- Fine stage of a Z positioner: moves a payload at least 25 µm without friction or play. 60 a year.
- Datum: middle of the back; x right, y up (travel), z forward, mm.
- Slide behind: 8-32 threads at x ±20.32, y ±26.67; 12.7 screws may enter 5.1.
- Payload: 8-32 screws on a 22.23 square, 2.5 deep; 0.5 kg, centre 30 ahead.
- Drive: piezo stack 5 x 5, 39.5 long with ball end; 38 µm free stroke, 18 N/µm; never pulled or twisted. A strain gauge bridge, 4 x 10, is bonded to its back at y 0. The ball sits in an M6 cup-point screw. An M6 dog-point screw loads 8 mm disc springs to 180 N against the moving part.
- Right side: flush socket, flange 29 x 4.4, M2 screws 24.6 apart along y. M2 earth tag inside; 150 V wiring.
- Top: cap, M3 at x ±14, z 6.
- Back: thin cover over the wiring.
- Room: 52 wide, y up to 38, 14 deep.

No friction or play means hinges cut from the solid. I mill 7075-T6, strong enough for thin leaves, then cut 0.3 slits by wire and anodise. The floor under the earth tag is masked: the oxide insulates, and with 150 V inside the frame must be earthed.

- A platform of about 32 x 40 hangs in a 50.8 x 63.5 x 12.2 frame on four folded hinges, each with two leaves 1.0 thick, 8.5 long and 11.2 deep. With rigid links they give 2.6 N/µm, soft beside the stack's 18.
- Even with 34 µm all to one side, each leaf takes 17: 3 x 71,700 x 0.017 / 8.5² = 51 MPa.
- The stack's axis is at z 6.6, the middle of the leaves' depth, so it doesn't tip the platform. Its foot stands on the platform and its ball end faces the frame's top.
- The pocket behind the socket is repeated on the left to keep the platform symmetric.
- The platform stands 0.4 proud, so a payload clears the frame.
- Frame screws sink 4.6 and enter the slide by 5.1.
- Two separate grooves keep drive and bridge wires apart.

CAD program (CadQuery, mm):

```python
"""Flexure body."""

import cadquery as cq


class Thread:
    def __init__(self, d, pitch, core, clear, head=0, key=0):
        self.d, self.pitch, self.core, self.clear, self.head, self.key = d, pitch, core, clear, head, key


IN = 25.4
M2, M3 = Thread(2, 0.4, 1.6, 2.4, 3.8, 1.5), Thread(3, 0.5, 2.5, 3.4, 5.5, 2.5)
M6 = Thread(6, 1, 5, 6.6, 10, 3)
UNC8 = Thread(4.17, IN / 32, 3.45, 4.5, 6.85, 3.57)
FRAME_SINK = (7.6, 4.6)
TAP_LEAD, RUN_OUT = 2.5, 2  # pitches beyond the full thread: the tap's lead, then plain hole
FINE_W = 50.8
FINE_L = 63.5
FINE_T = 12.2
RAISE = 0.4
FRAME_PITCH = (1.6 * IN, 2.1 * IN)
LOAD_PITCH, LOAD_DEEP = 0.875 * IN, 0.1 * IN  # payload face: four 8-32 UNC, full thread to this depth
PLATFORM_W, PLATFORM_L, KERF, START_D = 32, 40, 0.3, 1.8
LEAF_T, LEAF_L, LEAF_ROOT, LINK_X = 1, 8.5, 14.8, 5.1  # eight leaves, folded in pairs: 1.75 N/um with their links
LOWER_SLIT = -PLATFORM_L / 2 - 2 * (LEAF_T + KERF)
CAP_T = 12
CAP_SCREW_X, CAP_SCREW_DEPTH, CAP_TAP = 14, CAP_T / 2, 5
STACK_W = 5
STACK_Z = 6.6
CAVITY_W, CAVITY_FOOT, CAVITY_TOP, CAVITY_DEEP, CAVITY_R, LEDGE = 8.2, -18.5, 22.5, 9.8, 1.6, 1.2  # a ledge and the corners locate the foot
DOG_HOLE = 10.9
DISC_ROOM, DISC_ROOM_DEEP, START_SHORT = (11.6, 3.6), 10.8, 2  # the lower start hole ends in this room
COVER_W = 45
COVER_L = 54.5
COVER_SEAT = 0.7
COVER_R = 12
RELIEF_W, RELIEF_L, RELIEF_DEEP = 33.5, 47.4, 1  # keeps platform and hinges off the cover
GROOVE_W, GROOVE_Y, GROOVE_DEEP, WIRE_ROOM, WIRE_ROOM_X = 4, 3.8, 4, (8.5, 14.6, 8), 15.75  # the same on the left, or the platform would roll
SOCKET_FLANGE = (29, 4.4, 0.8)
SOCKET_NOSE = (19.6, 3, 2)
SOCKET_SCREWS = 24.6
SOCKET_TAP = 3.4
SOCKET_RECESS, SOCKET_WINDOW, WINDOW_DEEP, SOCKET_SINK = (30, 5), (14.2, 3.6), 7, SOCKET_FLANGE[2] + SOCKET_NOSE[2]
SOCKET_X = FINE_W / 2 - SOCKET_SINK
EARTH_AT, EARTH_ROOM, EARTH_DEEP, EARTH_TAP = (19.5, 16.5), (4.8, 16), 3.4, 4  # a solder tag on bare metal
FINE_POCKETS = {  # in the back: middle, width, length, depth
    "relief behind the platform": ((0, 0), RELIEF_W, RELIEF_L, RELIEF_DEEP),
    "stack cavity": ((0, (CAVITY_FOOT + CAVITY_TOP) / 2), CAVITY_W, CAVITY_TOP - CAVITY_FOOT, STACK_Z + STACK_W / 2),
    "floor beyond the ledge": ((0, (CAVITY_FOOT + LEDGE + CAVITY_TOP) / 2), CAVITY_W, CAVITY_TOP - CAVITY_FOOT - LEDGE, CAVITY_DEEP),
    "room for the disc springs": ((0, LOWER_SLIT - DISC_ROOM[1] / 2), *DISC_ROOM, DISC_ROOM_DEEP),
    "room behind the socket": ((WIRE_ROOM_X, 0), *WIRE_ROOM),
    "balancing room": ((-WIRE_ROOM_X, 0), *WIRE_ROOM),
    "groove for the drive wires": ((0, GROOVE_Y), 2 * WIRE_ROOM_X, GROOVE_W, GROOVE_DEEP),
    "groove for the bridge wires": ((0, -GROOVE_Y), 2 * WIRE_ROOM_X, GROOVE_W, GROOVE_DEEP),
    "room for the earth tag": ((EARTH_AT[0], EARTH_AT[1] + (EARTH_ROOM[0] - EARTH_ROOM[1]) / 2), *EARTH_ROOM, EARTH_DEEP)}
SIDES = (-1, 1)
START_HOLES = [(-PLATFORM_W / 2, 0), (PLATFORM_W / 2, 0), (0, PLATFORM_L / 2), (0, LOWER_SLIT)]


def tapped(places, thread, deep):
    """Tapped holes at the places, along the normal of their workplane."""
    full = places.circle(thread.d / 2).extrude(deep + TAP_LEAD * thread.pitch)
    core = places.circle(thread.core / 2).extrude(deep + (TAP_LEAD + RUN_OUT) * thread.pitch)
    return full.union(core)


def rounded(wide, long, r):
    return cq.Sketch().rect(wide, long).vertices().fillet(r)


def slits():
    """The four wire cuts that free the platform and leave a folded hinge at each corner."""
    inner, middle, outer = (PLATFORM_L / 2 + k * (LEAF_T + KERF) for k in range(3))
    side = PLATFORM_W / 2
    runs = [(side, -middle, side, middle), (0, inner, LINK_X, inner), (0, -outer, LINK_X, -outer)]
    for s in SIDES:
        runs += [(LEAF_ROOT - LEAF_L + KERF / 2, s * middle, side, s * middle), (LINK_X, s * inner, LINK_X, s * outer)]
        runs += [(LINK_X, s * y, LEAF_ROOT - KERF / 2, s * y) for y in (inner, outer)]
    cuts = cq.Sketch()
    for x0, y0, x1, y1 in runs:
        x, y = (x0 + x1) / 2, (y0 + y1) / 2
        cuts = cuts.push([(-x, y), (x, y)]).rect(abs(x1 - x0) + KERF, abs(y1 - y0) + KERF)
    return cuts.reset().clean()


body = (
    cq.Workplane("XY")
    .box(FINE_W, FINE_L, FINE_T, centered=(True, True, False))
    .union(cq.Workplane("XY").box(PLATFORM_W, PLATFORM_L, FINE_T + RAISE, centered=(True, True, False)))
    .cut(cq.Workplane("XY").placeSketch(rounded(COVER_W, COVER_L, COVER_R)).extrude(COVER_SEAT))
)
for middle, wide, long, deep in FINE_POCKETS.values():
    body = body.cut(
        cq.Workplane("XY", origin=(*middle, 0)).placeSketch(rounded(wide, long, CAVITY_R)).extrude(deep)
    )
for size, deep in ((SOCKET_RECESS, SOCKET_SINK), (SOCKET_WINDOW, WINDOW_DEEP)):
    body = body.cut(
        cq.Workplane("YZ", origin=(FINE_W / 2, 0, FINE_T / 2)).placeSketch(rounded(*size, CAVITY_R)).extrude(-deep)
    )

socket_screws = cq.Workplane("ZY", origin=(SOCKET_X, 0, FINE_T / 2)).pushPoints(
    [(0, s * SOCKET_SCREWS / 2) for s in SIDES]
)
body = body.cut(tapped(socket_screws, M2, SOCKET_TAP))
body = body.cut(tapped(cq.Workplane("XY").pushPoints([EARTH_AT]), M2, EARTH_DEEP + EARTH_TAP))
body = (
    body.copyWorkplane(cq.Workplane("XY", origin=(0, 0, FINE_T)))
    .rarray(*FRAME_PITCH, 2, 2)
    .cboreHole(UNC8.clear, *FRAME_SINK)
)
load_screws = cq.Workplane("YX", origin=(0, 0, FINE_T + RAISE)).rarray(LOAD_PITCH, LOAD_PITCH, 2, 2)
body = body.cut(tapped(load_screws, UNC8, LOAD_DEEP))
cap_screws = cq.Workplane("XZ", origin=(0, FINE_L / 2, 0)).pushPoints(
    [(s * CAP_SCREW_X, CAP_SCREW_DEPTH) for s in SIDES]
)
body = body.cut(tapped(cap_screws, M3, CAP_TAP))

# seat screw
body = body.cut(
    cq.Workplane("XZ", origin=(0, FINE_L / 2, STACK_Z)).circle(M6.d / 2).extrude(FINE_L / 2 - CAVITY_TOP)
)
# preload screw; its dog stays clear of the platform
lower_end = cq.Workplane("ZX", origin=(0, -FINE_L / 2, STACK_Z))
body = body.cut(lower_end.circle(M6.d / 2).extrude(FINE_L / 2 + LOWER_SLIT - KERF))
body = body.cut(lower_end.circle(M6.core / 2).extrude(DOG_HOLE))

body = body.cut(cq.Workplane("XY").pushPoints(START_HOLES[:-1]).circle(START_D / 2).extrude(2 * FINE_T))
body = body.cut(
    cq.Workplane("XY", origin=(*START_HOLES[-1], FINE_T)).circle(START_D / 2).extrude(-START_SHORT)
)
body = body.cut(cq.Workplane("XY").placeSketch(slits()).extrude(2 * FINE_T))

result = body
```
